Two of these blades make the anticlockwise rotor of a 43 g toy drone, which lifts 0.21 N at 3,080 rpm and may take 4.5 mN m. Each swings freely on a 2 mm screw shoulder, 10.5 mm from the mast, in a fork slot 1.5 mm wide whose cheeks have a radius of 2.9 mm round the screw. At full battery the speed reaches 3,550 rpm. It will strike fingers, furniture and floors, and a broken blade means a returned drone. With 50,000 drones, that is 100,000 blades a year.

A blade that hits things should bend and be light, so I take polypropylene, injection moulded. It is tough, and its low density keeps both the pull on the hinge and the blow to a finger small.

The blade reaches 67.5 mm from its pivot, which makes the rotor 156 mm across. A large disc needs less power for the same lift. The chord falls from 20 mm near the root to 11.8 mm near the tip, and the pitch from 18° to 11°, because the tip meets the air faster. The section is a cambered sheet 0.8 mm thick, which cools quickly and evenly in the mould. The blade rises outward by 3°.

The root is a round tab 1.3 mm thick, with 0.2 mm of play in the fork, and a 2.2 mm hole. At 3,550 rpm a blade of about 0.75 g, centred 43 mm out, pulls 4.5 N. Across the hole that is 4.5/(3.4 × 1.3) = 1.0 MPa.

The tip, 78 mm from the mast, moves at 29 m/s at 3,550 rpm, where square edges 0.8 mm thick and a tip with sharp corners could cut a finger. So the blade's edges are half round, with a radius of 0.4 mm, and the tip's corners follow one of 2 mm, seen from above. The tip's end is rounded above and below by about 0.3 mm. The tip's curves are made of short flats that meet at blunt angles. Only the tab's edges are square, and from there the blade's grow round up to 8 mm from the screw. That is 18.5 mm from the mast, where they move at 7 m/s.

The model, in CadQuery:

```python
"""Lower blade. The origin is on the screw's axis, 10.5 mm from the mast, at half the tab's thickness; x points outward and z up."""

from math import cos, radians, tan
import cadquery as cq

DRAFT = 0.6
SHOULDER_D = 2
SHOULDER_PLAY = 0.2
TAB_R, TAB_T, TAB_L, BLADE_T, CONING = 2.8, 1.3, 4.2, 0.8, 3
BLADE = [(8, 4.4, -4.6, 13, 0.3, 0.95), (14, 6, -13, 18, 1.3, BLADE_T), (40, 5.2, -10.6, 15, 1.1, BLADE_T),
         (65.5, 4.2, -7.4, 11, 0.7, BLADE_T),
         # the tip: its corners follow a radius of 2, and its end thins by one of about 0.3
         (66.5, 3.93, -7.13, 11, 0.64, BLADE_T), (67.2, 3.25, -6.45, 11, 0.49, BLADE_T), (67.4, 2.82, -6.02, 11, 0.41, 0.6), (67.5, 2.2, -5.4, 11, 0.3, 0.2)]


def lean(height, draft=DRAFT):
    return abs(height) * tan(radians(draft))


def camber_line(x, lead, trail, pitch, camber, more=0.0):
    """Leading edge, middle and trailing edge of a blade's section, for the anticlockwise rotor."""
    middle, half = (lead + trail) / 2, (lead - trail) / 2
    arch = lambda y: camber * (1 - ((y - middle) / half) ** 2)
    return [cq.Vector(x, y, lean(x - TAB_L, CONING) + y * tan(radians(pitch)) + arch(y) - arch(0)) for y in (lead + more, middle, trail - more)]


def blade_section(*row):
    """A sheet with half-round edges; only the root's are square, to meet the tab."""
    half, ends, line = row[5] / 2, camber_line(*row[:5]), camber_line(*row[:5], -row[5] / 2)
    lead, trail = [(ends[k] - line[k]).normalized() * half for k in (0, 2)]
    rises = [cq.Vector(0, -lead.z, lead.y), cq.Vector(0, 0, half / cos(radians(row[3]))), cq.Vector(0, trail.z, -trail.y)]
    if not row[4]:
        line = ends
    upper, lower = [p + rise for p, rise in zip(line, rises)], [p - rise for p, rise in zip(line, rises)]
    arc = cq.Edge.makeThreePointArc if row[4] else lambda a, _, b: cq.Edge.makeLine(a, b)
    return cq.Wire.assembleEdges([arc(*upper), arc(upper[2], line[2] + trail, lower[2]), arc(*lower[::-1]), arc(lower[0], line[0] + lead, upper[0])])


BLADE_ROOT = (TAB_L, TAB_R, -TAB_R, 0, 0, TAB_T)
BLADE_SPANS = [[BLADE_ROOT, *BLADE[:2]], BLADE[1:4], *zip(BLADE[3:], BLADE[4:])]  # the tip in short straight spans


def make_lower_blade():
    blade = (
        cq.Workplane("XY")
        .moveTo(0, -TAB_R)
        .lineTo(TAB_L, -TAB_R)
        .lineTo(TAB_L, TAB_R)
        .lineTo(0, TAB_R)
        .threePointArc((-TAB_R, 0), (0, -TAB_R))
        .close()
        .moveTo(0, 0)
        .circle((SHOULDER_D + SHOULDER_PLAY) / 2)
        .extrude(TAB_T / 2, both=True)
    )
    for rows in BLADE_SPANS:
        span = cq.Solid.makeLoft([blade_section(*row) for row in rows])
        blade = blade.union(cq.Workplane(obj=span))
    return blade


result = make_lower_blade()
```
